A cover latch, 2.5 thick, 62.5 long and 18 wide, slides up 4.5 mm along the inside of a painted end wall 1.5 thick, and needs an unpainted face to run on and a fixed seat for its return spring. From the point midway between its two guide rivets, on the wall's inner face, the rivets stand 20 above and 20 below, with 5 mm spigots made to grip 2.5 mm in all, wall included. The spring, 10 across with an 8.2 bore, stands upright 20 nearer the box's back and 10.75 off the wall; its fixed end is 11 above the datum, its moving end 11 below, and it pushes with an estimated 16 N at full slide, in 2,000 indoor units a year.

The rivets grip 2.5 mm and the wall takes 1.5 of it, so the plate is 1 mm thick. It is DC01, laser cut, bent once and zinc plated, so the latch doesn't rub on paint.

The running face is 64 x 20, a little larger than the latch. Two 5.1 mm holes take the rivets that guide the latch, so the plate needs no fixing of its own.

At the upper end the plate extends toward the back of the box and turns up into a lug 16.5 mm high. The spring pushes on the lug's edge, in the plane of the sheet. Over a width of 21 mm that gives 16 N x 9.75 mm / 73.5 mm³ = 2 MPa, so even 1 mm sheet doesn't give. The spring sets the lug's height: it reaches 10.75 + 5 = 15.75 mm off the wall, while a lug 14 mm high would end at 15 mm, so on that side only 0.15 mm of the 0.9 mm wire would bear on the edge, and the spring could tip. At 16.5 mm high the lug ends 17.5 mm off the wall, which also covers the 1.35 mm that the spring can shift on its tongue. The latch's own lug, at the moving end, ends 15.25 mm off the wall and seats only 0.4 mm of the wire there, so the latch's designer is asked to raise it by 2.5 mm too.

A tongue, 5.5 wide and 7 long, stands out from that edge into the spring's 8.2 mm bore and keeps it from jumping off. It leaves the middle of the spring free for the latch's travel.

The model, in CadQuery:

```python
"""Latch plate.

The origin lies midway between the rivets, on the wall's inner face.
-X is up, -Y is toward the box's back, and +Z is away from the wall.
"""

import cadquery as cq

PLAY = 0.25
SPIGOT_D = 5
SPIGOT_HOLE = SPIGOT_D + 0.1
RETURN_L = 22
TONGUE_W = 5.5
TONGUE_L = 7
LATCH_TAIL = 20
LATCH_GUIDE = 40
LATCH_PLATE_T = 1
LATCH_LUG_H = 16.5  # it seats the whole spring, even shifted on its tongue
LATCH_SPRING_Z = 9.5

LATCH_RIVETS = [(-LATCH_GUIDE / 2, 0), (LATCH_GUIDE / 2, 0)]

t, seat, end = LATCH_PLATE_T, -RETURN_L / 2, LATCH_GUIDE / 2 + 12
back, top = -LATCH_TAIL - t / 2, t + LATCH_LUG_H

# An outline with round corners.
outline = (
    cq.Workplane("XY")
    .polyline([(-end, -30), (seat, -30), (seat, -10), (end, -10), (end, 10), (-end, 10)])
    .close()
    .extrude(top)
    .edges("|Z")
    .fillet(2)
)
rivet_holes = cq.Workplane("XY").pushPoints(LATCH_RIVETS).circle(SPIGOT_HOLE / 2).extrude(top)
tongue = cq.Workplane("XY").box(TONGUE_L, t, TONGUE_W).translate(
    (seat + TONGUE_L / 2, -LATCH_TAIL, t + PLAY + LATCH_SPRING_Z)
)

# The section of a sheet t thick, with t as its inside radius.
plate = (
    cq.Workplane("YZ")
    .moveTo(10, 0)
    .lineTo(back + 2 * t, 0)
    .tangentArcPoint((back, 2 * t), relative=False)
    .lineTo(back, top)
    .lineTo(back + t, top)
    .lineTo(back + t, 2 * t)
    .tangentArcPoint((back + 2 * t, t), relative=False)
    .lineTo(10, t)
    .close()
    .extrude(end, both=True)
    .intersect(outline)
    .cut(rivet_holes)
    .union(tongue)
)

result = plate
```
